Two turntables in a laboratory machine are each driven by a stepper motor through a toothed belt. Design the mount that holds the motor and lets the belt be tensioned.

- Datum: turntable axis on the base plate's top face, x toward the motor.
- Motor: 42.3 mm square, 54 mm long, shaft up at x = 139.7. Its mounting face is 35 mm above the plate; four M3 threads on a 31 mm square, 22 mm pilot.
- The motor hangs through a window in the plate, 54 mm along x and 46 mm across.
- M4 threads in the plate at (139.7,±40).
- Belt adjustment: ±5 mm along x.
- The pulley's lower flange, 18 mm across, turns 38.3 mm above the plate.
- Load: 0.55 N m on a pulley of 16 teeth at 3 mm pitch, belt centre 44.7 mm above the plate; belt tension comes on top.
- Spilt water and ethanol may reach it.
- 120 a year.

A motor hung by its face, with its body through the plate, calls for a bridge. This one is a hat section of 2 mm steel DC01, 46 mm wide, laser cut and bent four times; at 120 a year it needs no tool of its own.

The legs stand parallel to the belt, so its pull loads them edge on. The motor pulls with 0.55 N m / 7.64 mm = 72 N. At 44.7 mm above the plate that makes 3.2 N m, and two legs of 2 x 46 mm have a section modulus of 1,410 mm³: 2.3 MPa. Belt tension can add several times that without harm.

The legs' inner faces are 52 mm apart. They clear the motor by 4.8 mm a side and stand on solid plate, 3 mm outside the window.

A slot in each foot gives the ±5 mm of adjustment, and the motor then still has 0.8 mm left in its window. The top face lies at 37 mm, 1.3 mm below the pulley. Zinc plating protects the steel from spills.

The model, in build123d:

```python
"""Motor bracket. The origin is on the motor's axis at the plate's top face, 139.7 mm along x from the turntable's axis."""

from build123d import *

UP = (0, 0, 1)
LOW, CUT = (Align.CENTER, Align.CENTER, Align.MIN), Mode.SUBTRACT
CLEAR = {2: 2.4, 3: 3.4, 4: 4.5, 5: 5.5, 6: 6.6}  # clearance holes; a tapped hole has the screw's size


def grid(dx, dy, x=0, y=0):
    return [(x + i * dx, y + j * dy) for i in (-1, 1) for j in (-1, 1)]


def level(z, places, x=0, y=0):
    return [(x + u, y + v, z) for u, v in places]


SHEET = 1.5
BELT_SPAN = 139.7
BRACKET_H, BRACKET_T, BRACKET_SCREWS = 35, 2, [(BELT_SPAN, -40), (BELT_SPAN, 40)]
WORLD = Location()
NEMA17 = (42.3, 54, 31, 3, 22)


def spots(frame, points, way=UP):
    return [frame * Plane(p, z_dir=way).location for p in points]


def studs(points, d, height, way=UP, mode=Mode.ADD):
    with Locations(*spots(WORLD, points, way)):
        Cylinder(d / 2, height, align=LOW, mode=mode)


def holes(points, d, depth, way=UP):
    studs(points, d, depth, -Vector(way), CUT)


def strip(path, width, t=SHEET, radius=None):
    """A strip on edge, bent along its middle line."""
    with BuildPart() as part:
        with BuildSketch():
            with BuildLine() as middle:
                FilletPolyline(*path, radius=radius or 1.5 * t)
            trace(middle.line, line_width=t)
        extrude(amount=width, dir=UP)
    return part.part


low, top = BRACKET_T / 2, BRACKET_H + BRACKET_T / 2
hat = strip([(-49, low), (-27, low), (-27, top), (27, top), (27, low), (49, low)], 46, BRACKET_T)
with BuildPart() as part:
    add(Plane.YZ.offset(-23) * hat)
    holes([(0, 0, top + low)], NEMA17[4] + 0.3, BRACKET_T)
    holes(level(top + low, grid(NEMA17[2] / 2, NEMA17[2] / 2)), CLEAR[3], BRACKET_T)
    with BuildSketch():  # slots to tension the belt
        with Locations(*[(0, y) for _, y in BRACKET_SCREWS]):
            SlotCenterToCenter(10, CLEAR[4])
    extrude(amount=BRACKET_T, mode=CUT)

result = part.part
```
